At the front of a small robot's forearm tube, a wrist fork has to be carried 5 mm clear of the tube's end, in a fixed angular position. From that end the tube is bored inward to 19 mm for 1.5 mm, then to 18 mm down to 16.5 mm, and an M3 screw enters through its wall at 8 mm depth, 52 degrees round from the fork's upright toward the near side. The fork's web is 1.9 mm thick with a 5.0 mm square hole, sides upright and level, and is held by one central M3 screw with a 9 mm washer that reaches 7.2 mm back from the web's front. Roll torque peaks at 1.0 N m, bending at the web is about 0.13 N m under weight and payload and 1.0 N m when the bend servo on the fork stalls, and 2,000 are wanted annually.

A single screw can't be trusted to hold the fork's angle, so the stub ends in a square key. It is 4.95 mm across flats, which leaves 0.05 mm of play, and 1.6 mm long. That is 0.3 mm less than the web, so the washer clamps the fork and not the key.

Behind the key, an 8 mm collar 5 mm long sets the distance from the tube. The web seats on what the square hole leaves of it, about 25 mm². Tightened to 0.9 N m, the screw clamps it there with about 1,500 N, so the seat starts to gap only at about 2.2 N m of bending. The plug behind is 17.96 mm across and 13 mm long, with an 18.85 mm rim that stops in the tube's mouth.

Plug, collar and key are one piece of 6061-T6, so no joint between them can work loose. It is turned in two chuckings, and the square is milled. The central M3 hole is 8 mm deep, beyond the screw's tip. The cross thread is drilled at 52 degrees to the square. The stub is anodised black.

CAD program (build123d, mm):

```python
"""Wrist stub. z = 0 is the tube's end and +Z runs forward to the fork; the fork's upright is +Y and the near side is +X."""

from build123d import *

T = 1.9
M3 = 3
LEAD_IN, EDGE_BREAK = 0.4, 0.3
TUBE_SEAT = 18
TUBE_MOUTH = 19
TUBE_MOUTH_L = 1.5
CROSS_AT, CROSS_ANGLE = 8, 52  # cross screw: depth from the tube's end, and angle from the fork's upright toward the near side
PLUG_D, PLUG_RIM_D = TUBE_SEAT - 0.04, TUBE_MOUTH - 0.15
STUB_D, STUB_COLLAR = 8, 5
STUB_L, STUB_THREAD, STUB_CROSS_THREAD = 13, 8, 7
KEY_HOLE, KEY_PLAY, KEY_CORNERS, KEY_L = 5, 0.05, 6.6, T - 0.3  # the square that carries the fork
UP = (Align.CENTER, Align.CENTER, Align.MIN)


def outline(corners):
    """A closed outline through corners (x, y) or (x, y, radius)."""
    with BuildSketch() as sketch:
        with BuildLine():
            Polyline(*[c[:2] for c in corners], close=True)
        make_face()
        for x, y, *radius in corners:
            if radius:
                fillet(sketch.vertices().sort_by_distance((x, y, 0))[0], radius[0])
    face = sketch.face()
    return face if face.normal_at().Z > 0 else -face


def plug_section(length):
    """Half the section of a plug in the tube: it ends flush at z = 0, and its rim stops in the tube's mouth."""
    r, rim_r = PLUG_D / 2, PLUG_RIM_D / 2
    return Plane.XZ * outline([(0, -length), (r - LEAD_IN, -length), (r, LEAD_IN - length), (r, -TUBE_MOUTH_L), (rim_r, -TUBE_MOUTH_L), (rim_r, 0), (0, 0)])


def rims(part, d):
    """The round edges of that diameter."""
    return [e for e in part.edges().filter_by(GeomType.CIRCLE) if abs(2 * e.radius - d) < 1e-3]


def rim(part, d, z):
    """The round edge of that diameter at that height."""
    return [e for e in rims(part, d) if abs(e.arc_center.Z - z) < 1e-3]


top = STUB_COLLAR + KEY_L
with BuildPart() as stub:
    revolve(plug_section(STUB_L), Axis.Z)
    Cylinder(STUB_D / 2, STUB_COLLAR, align=UP)
    Cylinder(KEY_CORNERS / 2, top, align=UP)
    chamfer(rim(stub, KEY_CORNERS, top), EDGE_BREAK)
    with BuildSketch(Plane.XY.offset(STUB_COLLAR)):
        Circle(STUB_D / 2)
        Rectangle(KEY_HOLE - KEY_PLAY, KEY_HOLE - KEY_PLAY, mode=Mode.SUBTRACT)
    extrude(amount=KEY_L, mode=Mode.SUBTRACT)
    with Locations((0, 0, top)):
        Hole(M3 / 2, STUB_THREAD)
    with Locations(Location((0, 0, -CROSS_AT)) * Rot(0, 0, -CROSS_ANGLE) * Rot(-90, 0, 0) * Pos(0, 0, PLUG_D / 2)):
        Hole(M3 / 2, STUB_CROSS_THREAD)

result = stub.part
```
